- One of two equal plates that hold a drone's folding propeller blades, one above and one below the blade roots, 9 mm apart.
- 1,600 a year.
- Datum: rotor axis.
- Blades: upright pivots at (±35, 0) on 8 mm shoulder screws. Each blade pulls outward with 3.2 kN, shared by the plates. The shoulder reaches only 3 mm into the lower plate.
- Motor bell below: four M4 screws at (±16, ±9); they also pass 11 N m. The shaft's head, 16 mm across and 3.5 mm high, stands up in the middle.
- Blade roots have a 15 mm radius and must swing 90° each way.
- Outdoors, at up to 4,200 rpm, so balance matters.

At the pivots the plate must resist a hard pin, so I choose 7075-T6, 4 mm thick. The lower plate is worst off: 1,600 N on 8 × 3 mm of shoulder is 67 MPa. Across the pivot hole the strip is 26 − 8 = 18 mm wide, and carries 1,600/(18 × 4) = 22 MPa.

The outline is a band round a 20 mm radius in the middle and 13 mm at each pivot. It is alike on both sides, which keeps the hub balanced, and one part serves above and below.

Laser cutting gives the outline, but its edge is too rough for a close-fitting shoulder. All holes are therefore drilled and reamed in one jig: 8 mm at the pivots, 16.1 mm over the shaft's head to centre the lower plate, and 4.2 mm for the screws. Tumbling and anodising finish it.

The model, in CadQuery:

```python
"""Hub plate. The plain shoulder of each blade screw bears in both plates: 67 MPa at most under a blade's 3.2 kN."""

import math
import cadquery as cq

SHAFT_HEAD = (16, 3.5)
HUB_T = 4
HUB_END_R = 13
HUB_WAIST_R = 20
HUB_SCREW = (16, 9)
BLADE_R = 35
SHOULDER_D = 8


def polar(radius, angle):
    return radius * math.cos(math.radians(angle)), radius * math.sin(math.radians(angle))


# The straight flanks touch the end and waist arcs at the same angle.
touch = math.degrees(math.acos((HUB_WAIST_R - HUB_END_R) / BLADE_R))
end_x, end_y = polar(HUB_END_R, touch)
end_x += BLADE_R
waist_x, waist_y = polar(HUB_WAIST_R, touch)

result = (
    cq.Workplane("XY")
    .moveTo(end_x, -end_y)
    .threePointArc((BLADE_R + HUB_END_R, 0), (end_x, end_y))
    .lineTo(waist_x, waist_y)
    .threePointArc((0, HUB_WAIST_R), (-waist_x, waist_y))
    .lineTo(-end_x, end_y)
    .threePointArc((-BLADE_R - HUB_END_R, 0), (-end_x, -end_y))
    .lineTo(-waist_x, -waist_y)
    .threePointArc((0, -HUB_WAIST_R), (waist_x, -waist_y))
    .close()
    .pushPoints([(0, 0)])
    .circle((SHAFT_HEAD[0] + 0.1) / 2)
    .pushPoints([(BLADE_R, 0), (-BLADE_R, 0)])
    .circle(SHOULDER_D / 2)
    .rarray(2 * HUB_SCREW[0], 2 * HUB_SCREW[1], 2, 2)
    .circle(4.2 / 2)
    .extrude(HUB_T)
)
```
